A pusher airplane has two tail panels at 45°, each set 3° nose down, which steer it in pitch and yaw. Design the left one. Measure s outward from its root end, and y aft of its root's leading edge.

- Fuselage seat: takes a root section 142 mm long and 12.5 mm thick, 14 mm deep. Under it is a level ledge, at 45° to the panel; its inner edge lies 7 mm from the panel's middle plane from the front to y = 60, 4.7 mm at y = 106 and 2 mm at the rear.
- Stiffening rod: 3.9 x 205 mm, from s = 2, y = 14 toward s = 187, y = 103.
- Servo: case 22.8 x 12.2 mm, lying on its side, changeable; its lead goes in at the root.
- Moving surface: ±25°, with a horn below and a plate above, each 16 x 12 mm, screws 9.5 mm apart.
- The propeller turns at y = 173.
- Span at most 240 mm, for packing.
- Air load: 8.5 N over the panel.
- 10,000 a year at low cost.

The panel is one steam moulding of bead foam, 205 mm in span. At 12.5 mm and less it is too thin to be worth coring, so it stays solid. Its trailing edge ends at y = 163, ahead of the propeller.

The root section runs straight for 14 mm to fill the seat. A foot below it stands on the ledge and continues the fuselage's skin. The air load, centred 82 mm beyond the seat, bends the panel with about 0.70 N m where it leaves the seat. The rod, in a groove from below, would see 120 MPa if it took all of that, which glass fibre bears easily.

The servo is as thick as the panel, so its pocket goes right through. A second groove leads its wires to the root.

The moving surface spans s = 22 to 157 and bends on a 1.2 mm web of the foam, which costs no hinge pieces. The V-groove below opens 29°, so it still has 4° left at full throw.

The model, in CadQuery:

```python
"""Left tail.

The origin lies on the hinge line at s = 77, y = 113, 2 above the panel's middle plane. x runs outward along
the hinge line, which is swept back 6 degrees, y aft and z up from the panel.
Stations count from the fuselage's nose: the brief's y = 0 is station 640.
"""

import math
import cadquery as cq

DRAFT = 1.5  # on all foam that lies along a pull
SEAT_DRAFT = 1  # on the servo's pocket
LEAN = math.tan(math.radians(DRAFT))
ROOT_R = 0.5  # added to the holes for the plate's bosses, which have a fillet at the root
BOTH = (1, -1)
HULL = [
    (0, 98, 112, 4, 105, 2, 2),
    (2, 89, 120, 10, 105, 2, 2.2),
    (8, 78, 129, 20, 105, 2.1, 2.4),
    (20, 64, 137, 31, 105, 2.3, 2.8),
    (43, 48, 144, 42, 105, 2.6, 3.4),
    (70, 39, 148, 48, 106, 2.9, 4),
    (113, 34, 151, 52, 107, 3.3, 4.3),
    (160, 32, 153, 54, 110, 3.6, 4.4),
    (240, 34, 154.5, 57, 112, 3.7, 4.6),
    (295, 38, 158.5, 58, 116, 3.5, 4.6),
    (370, 45, 168, 58, 120, 3.2, 4.8),
    (460, 56, 165, 56, 126, 3, 5),
    (540, 66, 161, 51, 132, 2.8, 5.5),
    (640, 79, 162, 43, 138, 2.6, 5.5),
    (720, 91, 162, 35, 138, 2.6, 5),
    (780, 101, 159, 29, 133, 3, 3.6),
    (810, 104.5, 153.5, 24, 129, 3.3, 3.3),
]
LEAD_WIDE = 3.5
TAIL_X, TAIL_Z, TAIL_V, TAIL_SEAT = 28, 144, 45, 14
TAIL_LEDGE = [(630, 5), (700, 4.8), (746, 3.3), (792, 1)]  # station, and depth under the root's middle
TAIL_SET, TAIL_PIVOT = 3, 740  # each panel is set nose down about this station, against the cambered wing's moment
TAIL = [
    (TAIL_SEAT, 640, 782, 12.5), (70, 668, 788, 11.5), (130, 698, 795, 9.5), (170, 719, 799, 8),
    (188, 733, 801, 7), (199, 755, 802, 5), (205, 784, 803, 4),
]
TAILFOIL = [(0, 0), (0.01, 0.26), (0.05, 0.56), (0.14, 0.85), (0.3, 1), (0.5, 0.93), (0.75, 0.66), (1, 0.24)]
TAIL_EDGE = 3.2  # the trailing edge's thickness
RUDDER_SPAN, RUDDER_HORN, RUDDER_Y, RUDDER_Z, RUDDER_SWEEP = (22, 157), 77, 753, 2, 6
TAIL_ROD_D, TAIL_ROD_LONG, TAIL_ROD_AT, TAIL_ROD_TOWARD = 3.9, 205, (2, 654, -3.4), (187, 743, -1.1)
WEB, GROOVE_ANGLE, END_GAP = 1.2, 14, 2  # the hinge is a web of the foam
RUDDER = dict(ends=[s - RUDDER_HORN for s in RUDDER_SPAN], reach=42, servo=-RUDDER_Z, seats=(-0.5, -5))
HORN_Y = 12
HORN_WIDE = 16
HORN_LONG = 12
HORN_SCREWS = 9.5
HORN_SQUEEZE = 0.4
BACK_BOSS_D = 4.4
WIRE_BEND = 2.7
SERVO_LONG, SERVO_WIDE, SERVO_UP, SERVO_DOWN, SERVO_AXIS = 22.8, 12.2, 6.8, 15.9, 6.1
SERVO_EARS = 32.3
SERVO_EAR = 2.5
SERVO_LEAD = -12
ARM_Z = 14
ARM_LAND = 1
ROD_SIDE = ARM_LAND / 2 + WIRE_BEND  # from the arm's middle to the pushrod
SERVO_X = -ARM_Z - ROD_SIDE


def slab(u0, u1, v0, v1):
    return [(u0, v0), (u1, v0), (u1, v1), (u0, v1)]


def drawn(points, wide, narrow, draft=DRAFT, true=None):
    """An upright body that tapers from wide to narrow; it has the outline's size at true, or at narrow."""
    grow = ((narrow if true is None else true) - wide) * math.tan(math.radians(draft))
    return (
        cq.Workplane("XY", origin=(0, 0, wide))
        .polyline(points).close()
        .offset2D(grow, "intersection")
        .extrude(narrow - wide, taper=draft)
    )


def horn_seat(start, wide, narrow):
    """A seat with round corners, from start to behind the horn, that tapers from wide to narrow."""
    end, deep = HORN_Y + HORN_LONG / 2 + 0.3, abs(narrow - wide)
    grow = deep * LEAN
    mouth = (
        cq.Sketch()
        .rect(HORN_WIDE + 0.6 + 2 * grow, end - start + 2 * grow)
        .vertices()
        .fillet(2 + grow)
    )
    plane = cq.Plane(origin=(0, (start + end) / 2, wide), xDir=(1, 0, 0), normal=(0, 0, narrow - wide))
    return cq.Workplane(plane).placeSketch(mouth).extrude(deep, taper=DRAFT)


def groove(start, end, diameter, deep=25):
    """A round-topped channel about the line from start to end, open downward."""
    start = cq.Vector(start)
    way = cq.Vector(end) - start
    r, flare = diameter / 2, deep * LEAN
    return (
        cq.Workplane(cq.Plane(origin=start, xDir=cq.Vector(0, 0, 1).cross(way), normal=way))
        .moveTo(r, 0)
        .threePointArc((0, r), (-r, 0))
        .lineTo(-r - flare, -deep)
        .lineTo(r + flare, -deep)
        .close()
        .extrude(way.Length)
    )


def between(rows, count, weight=1.0):
    """Rows at even steps, on curves that pass through the given ones and never overshoot them."""
    steps = [math.hypot(b[0] - a[0], weight * max(abs(v - u) for u, v in zip(a[1:4], b[1:4]))) for a, b in zip(rows, rows[1:])]
    rates = [[(v - u) / h for u, v in zip(a, b)] for a, b, h in zip(rows, rows[1:], steps)]
    inner = [[2 * p * q / (p + q) if p * q > 0 else 0 for p, q in zip(a, b)] for a, b in zip(rates, rates[1:])]
    slopes, out = [rates[0], *inner, rates[-1]], []
    for i in range(count):
        s, k = i * sum(steps) / (count - 1), 0
        while k < len(steps) - 1 and s > steps[k]:
            s, k = s - steps[k], k + 1
        t, h = s / steps[k], steps[k]
        out.append(tuple(
            (1 + 2 * t) * (1 - t) ** 2 * a + t * (1 - t) ** 2 * h * p + t * t * (3 - 2 * t) * b + t * t * (t - 1) * h * q
            for a, b, p, q in zip(rows[k], rows[k + 1], slopes[k], slopes[k + 1])))
    return out


def frame_wire(y, belly, top, half, waist, low, high):
    """Half a fuselage frame, from the belly round to the top; both lean away from the seam by the draft."""
    quarters = []
    for rise, power in ((belly - waist, low), (top - waist, high)):
        fine = []
        for k in range(201):
            out, up = (max(f(k * math.pi / 400), 0) ** (2 / power) for f in (math.sin, math.cos))
            fine.append(cq.Vector(half * out, y, waist + (rise - math.copysign(LEAN * half * out, rise)) * up))
        run = [0]
        for a, b in zip(fine, fine[1:]):
            run.append(run[-1] + (b - a).Length)
        quarter = [fine[0]]
        for k in range(1, 8):
            s = run[-1] * k / 8
            i = max(j for j, r in enumerate(run) if r <= s)
            quarter.append(fine[i] + (fine[i + 1] - fine[i]) * ((s - run[i]) / (run[i + 1] - run[i])))
        quarters.append(quarter + [cq.Vector(half, y, waist)])
    line = quarters[0] + quarters[1][-2::-1]
    ways = [
        cq.Vector(1, 0, LEAN) * ((line[1] - line[0]).Length / 1.4),
        cq.Vector(-1, 0, LEAN) * (line[-1] - line[-2]).Length,
    ]
    parameters = [1.4 * k for k in range(9)] + [1.4 * 8 + k for k in range(1, 9)]
    side = cq.Edge.makeSpline(line, tangents=ways, parameters=parameters, scale=False)
    return cq.Wire.assembleEdges([side, cq.Edge.makeLine(line[-1], line[0])])


def hull(rows, count):
    return cq.Solid.makeLoft([frame_wire(*row) for row in between(rows, count, 3)])


def tail_wire(x, front, rear, thick):
    """One curve from the trailing edge round the nose and back, closed by the blunt edge."""
    upper, lower = (
        [cq.Vector(x, front + u * (rear - front), side * max(v * thick, TAIL_EDGE * (u > 0.7)) / 2) for u, v in TAILFOIL]
        for side in BOTH
    )
    line = upper[::-1] + lower[1:]
    curve = cq.Edge.makeSpline(line, parameters=[float(k) for k in range(len(line))])
    return cq.Wire.assembleEdges([curve, cq.Edge.makeLine(line[-1], line[0])])


LEVEL_PANEL = cq.Location((TAIL_X, 0, TAIL_Z), (0, 1, 0), -TAIL_V)
PANEL = LEVEL_PANEL * cq.Location((0, TAIL_PIVOT, 0), (1, 0, 0), TAIL_SET) * cq.Location((0, -TAIL_PIVOT, 0))
HINGE_IN_PANEL = cq.Location((RUDDER_HORN, RUDDER_Y, RUDDER_Z), (0, 0, 1), RUDDER_SWEEP)
RUDDER["at"] = PANEL * HINGE_IN_PANEL
TAIL_LEAD = -RUDDER["reach"] - SERVO_AXIS - 7  # the lead's groove, ahead of the hinge


def tail_foot():
    """What lies under a tail panel's middle plane, down to the ledge that it stands on; its front end leans, for draft."""
    _, front, rear, _ = TAIL[0]
    reach = 2 * TAIL_SEAT
    frames = [
        cq.Wire.makePolygon(
            [
                cq.Vector(TAIL_X, y, TAIL_Z),
                cq.Vector(TAIL_X + deep, y, TAIL_Z - deep),
                cq.Vector(TAIL_X + reach, y, TAIL_Z - deep - (reach - deep) * LEAN),
                cq.Vector(TAIL_X + reach, y, TAIL_Z + reach),
            ],
            close=True,
        )
        for y, deep in TAIL_LEDGE
    ]
    wedge = cq.Solid.makeLoft(frames, True).moved(PANEL * LEVEL_PANEL.inverse)
    ends = (
        cq.Workplane("YZ")
        .polyline([(front, TAIL_Z - 15), (rear + 1, TAIL_Z - 15), (rear + 1, TAIL_Z + 35), (front - 5, TAIL_Z + 35)])
        .close()
        .extrude(70)
    )
    return cq.Workplane(obj=wedge).intersect(ends)


def surface_pockets(link):
    """Hinge grooves, end gaps, horn seats and servo pocket of one control surface: those from above, those from below."""
    (inner, outer), (top, bottom), y, z = link["ends"], link["seats"], -link["reach"], link["servo"]
    flare, low, half = 16 * math.tan(math.radians(GROOVE_ANGLE)), -22, WEB / 2
    roof = z + SERVO_WIDE / 2 + 3
    front, rear, ear = y - SERVO_AXIS, y - SERVO_AXIS + SERVO_LONG, (SERVO_EARS - SERVO_LONG) / 2 + 0.3
    case, boss, arm = SERVO_X - SERVO_DOWN, SERVO_X + SERVO_UP, SERVO_X + ARM_Z + 3
    pocket = [
        (case, front), (SERVO_X, front), (SERVO_X, front - ear), (SERVO_X + SERVO_EAR + 0.3, front - ear), (SERVO_X + SERVO_EAR + 0.3, front),
        (arm, front), (arm, y + 7), (boss + 4.5, y + 7), (boss + 4.5, y + 10), (boss, y + 10), (boss, rear),
        (SERVO_X + SERVO_EAR + 0.3, rear), (SERVO_X + SERVO_EAR + 0.3, rear + ear), (SERVO_X, rear + ear), (SERVO_X, rear), (case, rear),
    ]
    hinge = cq.Workplane("YZ", origin=(inner, 0, 0))
    above = [
        hinge.polyline([(-half, half), (half, half), (half + 2, 4), (-half - 2, 4)]).close().extrude(outer - inner),
        horn_seat(HORN_Y - HORN_LONG / 2 - 0.3, top + 7, top + HORN_SQUEEZE),
        *(
            cq.Workplane("XY", origin=(x * HORN_SCREWS / 2, HORN_Y, bottom))
            .circle((BACK_BOSS_D + ROOT_R) / 2)
            .extrude(top + 2 - bottom)
            for x in BOTH
        ),
    ]
    hinge = cq.Workplane("YZ", origin=(inner, 0, 0))
    below = [
        hinge.polyline([(-half, -half), (-half - flare, -16), (half + flare, -16), (half, -half)]).close().extrude(outer - inner),
        *(drawn(slab(x - END_GAP / 2, x + END_GAP / 2, -2, 46), low, 6, true=0) for x in (inner, outer)),
        horn_seat(-0.5, low, bottom),
        drawn(pocket, low, roof, SEAT_DRAFT, true=z),
        drawn(slab(boss + 4, arm + 0.5, y - 9, y + 7), low, z),  # the arm's swing
        drawn(slab(SERVO_X + SERVO_LEAD - 7, SERVO_X + SERVO_LEAD + 2, front - 8.5, front + 1), low, z + 2),
    ]
    return above, below


def tail_skin():
    """The blade, and the tongue and foot that sit in the fuselage, about the hinge line."""
    place = HINGE_IN_PANEL.inverse
    foot = cq.Workplane(obj=hull(HULL, 48)).intersect(tail_foot())
    blade = cq.Solid.makeLoft([tail_wire(*row).moved(place) for row in between(TAIL, 20)])
    root = cq.Face.makeFromWires(tail_wire(*TAIL[0]))
    tongue = cq.Solid.extrudeLinear(root, cq.Vector(-TAIL_SEAT, 0, 0)).moved(place)
    return (
        cq.Workplane(obj=blade)
        .union(cq.Workplane(obj=tongue))
        .union(cq.Workplane(obj=foot.val().moved(RUDDER["at"].inverse)))
    )


TAIL_ROD_WAY = (cq.Vector(TAIL_ROD_TOWARD) - cq.Vector(TAIL_ROD_AT)).normalized()


def tail_pockets():
    above, below = surface_pockets(RUDDER)
    start = cq.Vector(TAIL_ROD_AT)
    rod = groove(start - TAIL_ROD_WAY * 8, start + TAIL_ROD_WAY * (TAIL_ROD_LONG + 0.5), TAIL_ROD_D, 20)
    lead = groove((-RUDDER_HORN - 14, TAIL_LEAD, -RUDDER_Z - 1), (SERVO_X + SERVO_LEAD - 4, TAIL_LEAD, -RUDDER_Z - 1), LEAD_WIDE, 20)
    return [pocket.val() for pocket in above + below + [lead]] + [rod.val().moved(HINGE_IN_PANEL.inverse)]


def make_left_tail():
    return cq.Workplane(obj=tail_skin().val().cut(*tail_pockets()).clean())


result = make_left_tail()
```
